In a wall battery, one shelf design serves below, between and, turned over, above two rows of cells: 6,000 a year. A row weighs 25.6 kg; shocks reach 15 g.

Measure from the row's middle, the rear floor sheet and the face toward the cells.

- The rows are 26.2 mm apart, less two 1 mm liners and 1.7 play.
- End plates stand 533.8 apart. Their slots, 14.6 x 4, are centred 46.4 ahead of the floor, 0.3 behind the face. Their heels reach 29 inward and 8.8 forward.
- Two M6 rods, 16.4 and 76.4 ahead, run 6 or more behind the face and pull 3 kN each.
- M6 bolts come from behind at ±40, ±120 and ±200, 13 from the face.
- On top, electronics bolt on 84 ahead: M5 at -252, 0, 126 and 252, 13 from the face. During fitting, a breaker 81 wide at 175 dips to 11.3.

The shelf has to bear a row, space the rows, keep the end plates apart and carry the electronics. A channel folded from 2 mm S235 does the last three, and one laser-cut blank serves every position.

That it bears a row at 15 g is not yet shown. The row then presses with 3.8 kN. Held only at its ends, the channel would bend under 251 N m; with a section modulus of about 556 mm³ that is 450 MPa, against a yield of 235. The six bolts behind relieve it, but the front edge spans free and the notch weakens it. A loaded frame must pass the 15 g shock before the shelf is released.

Its height is the 26.2 mm gap less liners and play: 22.5. The open side houses the rods, which clear the web by 1 mm. Two rods press each end with 6 kN onto its plate; less the tab, about 158 mm² bears: 38 MPa.

Tabs 14 wide and 7 long pass through the plates' slots. The rear corners are cut back 30 x 9.8, which clears the heels by 1 mm.

Six 8.7 mm holes behind take M6 clinch nuts, because a loose nut between the rows would be out of reach. The front flange has fourteen 6.4 mm holes. Four take M5 nuts on the top shelf; the others pass air. A notch 84 x 12.5 lets the breaker dip with 1.3 mm to spare.

CAD program (OpenSCAD, mm):

```openscad
// Cell shelf. A channel, bolted to the tray behind. The tie rods draw the compression plates over its tabs and onto its ends, which stay bare to earth them.
// Origin: the middle of the web's face toward the cells, 42 ahead of the rear floor sheet. The rear is at +y; the flanges point to +z, away from that face.

$fn = 96;

THIN = 1.2;
MEDIUM = 2;
HARD_BEND = 1.5;  // inside radius of S355, in thicknesses
CLINCH_5 = 6.4;  // hole
CLINCH_6 = 8.7;
DEPTH = 138;
BACK_Y = DEPTH - THIN;
BREAKER_X = 175;
BREAKER_L = 81;
CELL_T = 64;
CELL_H = 82;
COLUMNS = 8;
SEPARATOR_T = 0.5;
SWELL_SET = 1.7;
LINER_T = 1;
SHIM_T = 1;  // each row is gauged, and takes from none to six shims for cells 0.5 thick or thin
PITCH = CELL_T + SEPARATOR_T + SWELL_SET;  // of the cells, and of every link
ROW_L = COLUMNS * PITCH + SEPARATOR_T + SWELL_SET;
BAY_L = ROW_L + 2 * SHIM_T;
FLOOR_Y = BACK_Y - THIN;
BED_T = 4;
CELL_FOOT_Y = FLOOR_Y - BED_T - LINER_T;
CELL_TOP_Y = CELL_FOOT_Y - CELL_H;
SHELF_D = 84;
SHELF_H = 22.5;
SHELF_LINE = 13;
SHELF_Y = FLOOR_Y - SHELF_D / 2;
REAR_PITCH = 80;
REAR_XS = [for (k = [0:5]) REAR_PITCH * (k - 2.5)];
FRONT_XS = [for (k = [0:16]) 31.5 * (k - 8)];  // holes for nuts; the others pass air
SHELF_NOTCH = [BREAKER_L + 3, 12.5];  // in the front flange: the breaker's way in and out
PLATE_T = 4;
PLATE_Y = CELL_TOP_Y - 7;
PLATE_HEEL = 33;
PLATE_R = HARD_BEND * PLATE_T;
// the flat of a plate's web
WEB_Y = (PLATE_Y + BACK_Y) / 2;
WEB_W = BACK_Y - PLATE_Y - 2 * (PLATE_R + PLATE_T);
TAB_W = 14;
TAB_L = 7;
EPS = 0.01;

// A trough with rounded bottom corners, open at the top.
module trough(width, bottom, top, r) {
    hull() {
        for (side = [-1, 1])
            translate([side * (width / 2 - r), bottom + r]) circle(r);
        translate([-width / 2, bottom + r]) square([width, top - bottom - r]);
    }
}

// The section of a U that stands on its web; sizes are outside.
module channel(width, height, t) {
    difference() {
        trough(width, 0, height, 2 * t);
        trough(width - 2 * t, t, height + EPS, t);
    }
}

module rounded_rectangle(size, r) {
    offset(r = r) square([size[0] - 2 * r, size[1] - 2 * r], center = true);
}

module chamfered_rectangle(size, c) {
    hull() {
        square([size[0] - 2 * c, size[1]], center = true);
        square([size[0], size[1] - 2 * c], center = true);
    }
}

// A hole through the flange whose middle is at y.
module flange_hole(x, y, d) {
    translate([x, y, SHELF_LINE])
        rotate([90, 0, 0])
            cylinder(d = d, h = MEDIUM + 2 * EPS, center = true);
}

holes = [for (x = FRONT_XS) if (abs(x - BREAKER_X) > SHELF_NOTCH[0] / 2 + CLINCH_5) x];

module shelf() {
    difference() {
        union() {
            rotate([90, 0, 90])
                linear_extrude(BAY_L, center = true)
                    channel(SHELF_D, SHELF_H, MEDIUM);
            // tabs
            translate([0, WEB_Y - SHELF_Y, 0])
                linear_extrude(MEDIUM)
                    chamfered_rectangle([BAY_L + 2 * TAB_L, TAB_W], 2);
        }

        // the plates' heels pass the rear corners
        for (side = [-1, 1])
            translate([side * (BAY_L / 2 + PLATE_T), WEB_Y - SHELF_Y + WEB_W / 2 - 1 + SHELF_D / 2, -EPS])
                linear_extrude(SHELF_H + 2 * EPS)
                    rounded_rectangle([2 * (PLATE_HEEL + 1), SHELF_D], 2);

        for (x = REAR_XS)
            flange_hole(x, (SHELF_D - MEDIUM) / 2, CLINCH_6);
        for (x = holes)
            flange_hole(x, -(SHELF_D - MEDIUM) / 2, CLINCH_5);

        translate([BREAKER_X, -(SHELF_D - MEDIUM) / 2, SHELF_H])
            rotate([90, 0, 0])
                linear_extrude(MEDIUM + 2 * EPS, center = true)
                    rounded_rectangle([SHELF_NOTCH[0], 2 * SHELF_NOTCH[1]], 4);
    }
}

shelf();
```
